The knee joins the height axis of a microscope stage to its Y axis, in vacuum at 10⁻⁵ mbar. It rides up and down and carries the tables above it. The height axis lifts 12 N in all, and the stage must stay still to nanometres.

Datum: the sample point, x right, y away from the door, z up.

- Height guides: two blocks with faces at y = −87, centred on x ±21, z −35; M2 threads 13 apart in height, 12 across. Between them the lead screw's nut, two M2 11 apart.
- Y guides: two rails 85 long on z = −65, at x ±21, centred on y = 0; M2 screws at y ±22.5 and ±37.5.
- Y motor: face at y = 60, axis at z = −62, pilot Ø15 × 1.5, M2 at x ±8, z −54. Its nut, 10 long and 16 wide, hangs 1.5 below the rails' plane and must stop at ±25.
- M2 for a home sensor at (7, 39.5) and a wire clamp at (24, 52).

Sixty a year.

Stiffness matters here, not strength. The load hangs about 80 mm in front of the upright, so I make upright and shelf from one piece of 6061. A screwed corner could shift. About four fifths of the block becomes chips, which is acceptable at 60 a year.

The shelf is 60 wide and 10 thick. Even if all 12 N sat at 105 mm, with the tables fully out, it would bend by about 12 × 105³ / (3 × 69,000 × 5,000) = 0.013 mm. The upright is 7.5 mm thick, and ten M2 screws hold it to the guide blocks and the nut. Its free 15 mm between the blocks and the shelf bends too, by 12 × 105 × 15 / (69,000 × 2,110) = 0.00013 rad, which lowers the load by another 0.014 mm. The whole sag, 0.027 mm, is steady.

A pocket 60 long and 2 deep lies between the Y rails. The nut hangs 1.5 mm into it, so the pocket's ends stop the 10 mm nut at ±25 without extra parts. The motor's wall is milled on the shelf's far end, which fixes the screw's height over the rails.

All the M2 threads in the shelf go right through, because blind holes would trap air and leak it slowly into the vacuum.

The model, in FreeCAD:

```python
"""Stage knee."""

import FreeCAD as App
import Part
from FreeCAD import Vector


def grid(xs, ys):
    return [(x, y) for x in xs for y in ys]


def both(a):
    return -a, a


def frame(origin, x_dir, z_dir):
    return App.Placement(origin, App.Rotation(x_dir, z_dir.cross(x_dir), z_dir, "ZXY"))


SIDE = frame(Vector(0, 0, 0), Vector(0, 1, 0), Vector(1, 0, 0))
z_slide = frame(Vector(0, -95, -35), Vector(0, 0, -1), Vector(0, 1, 0))
y_slide = frame(Vector(0, 0, -65), Vector(0, -1, 0), Vector(0, 0, 1))
xy_travel = 25
guide_y = 21
guide_h = 8
rail_holes, block_holes, nut_holes = grid((-37.5, -22.5, 22.5, 37.5), (0,)), grid(both(6.5), both(6)), grid((0,), both(5.5))
rail_screws = [(x, y + side) for side in both(guide_y) for x, y in rail_holes]
table_screws = [(x, y + side) for side in both(guide_y) for x, y in block_holes] + nut_holes
knee_t = 7.5
nut_l = 10
screw_z = 3
motor_x = -60
motor_wall = 2.5
sensor_hole = 9
sensor_gap = 0.5
sensor_y = 7
clamp_x, clamp_y, clamp_hole = -47, 24, (-5, 0)
motor_holes, motor_pilot = grid(both(8), (screw_z + 8,)), 15
home_sensor = App.Placement(Vector(0, 0, 0), App.Rotation(Vector(0, 0, 1), 180)) * App.Placement(
    Vector(xy_travel + nut_l / 2 + sensor_gap, -sensor_y, 0), App.Rotation()
)
wire_clamp = App.Placement(Vector(clamp_x, clamp_y, 0), App.Rotation())
clear = {2: 2.4, 3: 3.4, 4: 4.5, 5: 5.5, 6: 6.6, 8: 9, 10: 11}


def block(x0, x1, y0, y1, z0, z1, on, r=0):
    """A box; r rounds its upright edges."""
    box = Part.makeBox(x1 - x0, y1 - y0, z1 - z0, Vector(x0, y0, z0))
    if r:
        upright = [e for e in box.Edges if e.BoundBox.ZLength > (z1 - z0) / 2]
        box = box.makeFillet(r, upright)
    return box.transformed(on.toMatrix())


def drill(part, d, z0, z1, at, on):
    holes = [Part.makeCylinder(d / 2, z1 - z0, Vector(x, y, z0)).transformed(on.toMatrix()) for x, y in at]
    return part.cut(holes)


def slide_bed(part, on, back, ahead, thick):
    """Rail holes, the motor's wall, and the pocket whose ends stop the nut. Holes go through, so that they trap no air."""
    wall = screw_z + 11
    part = part.fuse(block(motor_x, motor_x + 4, -12, 12, 0, guide_h, on))
    part = part.fuse(block(motor_x, motor_x + motor_wall, -12, 12, guide_h, wall, on)).removeSplitter()
    part = part.cut(block(motor_x - 4, motor_x + 7, -4.6, 4.6, screw_z - 7.8, wall, on, 2.5))
    part = part.cut(block(-back - nut_l / 2, ahead + nut_l / 2, -11, 11, -2, 0, on, 2.5))
    part = drill(part, 2, -thick, 0, rail_screws, on)
    part = drill(part, clear[2], motor_x, motor_x + motor_wall, motor_holes, on * SIDE)
    return drill(part, motor_pilot + 0.1, motor_x, motor_x + 1.6, [(0, screw_z)], on * SIDE)  # NEMA 8


def mounting_holes(part, on, thick, sensor, clamp):
    """Tapped holes for a home sensor and a wire clamp."""
    part = drill(part, 2, -thick, 0, [(sensor_hole, 0)], on * sensor)
    return drill(part, 2, -thick, 0, [clamp_hole], on * clamp)


def make_stage_knee():
    part = block(-22, 40, -30, 30, guide_h, guide_h + knee_t, z_slide)
    part = part.fuse(block(motor_x, 80, -30, 30, -10, 0, y_slide)).removeSplitter()
    part = drill(part, clear[2], guide_h, guide_h + knee_t, table_screws, z_slide)
    part = slide_bed(part, y_slide, xy_travel, xy_travel, 10)
    part = mounting_holes(part, y_slide, 10, home_sensor, wire_clamp)
    return part.removeSplitter()


result = make_stage_knee()
Part.show(result)
```
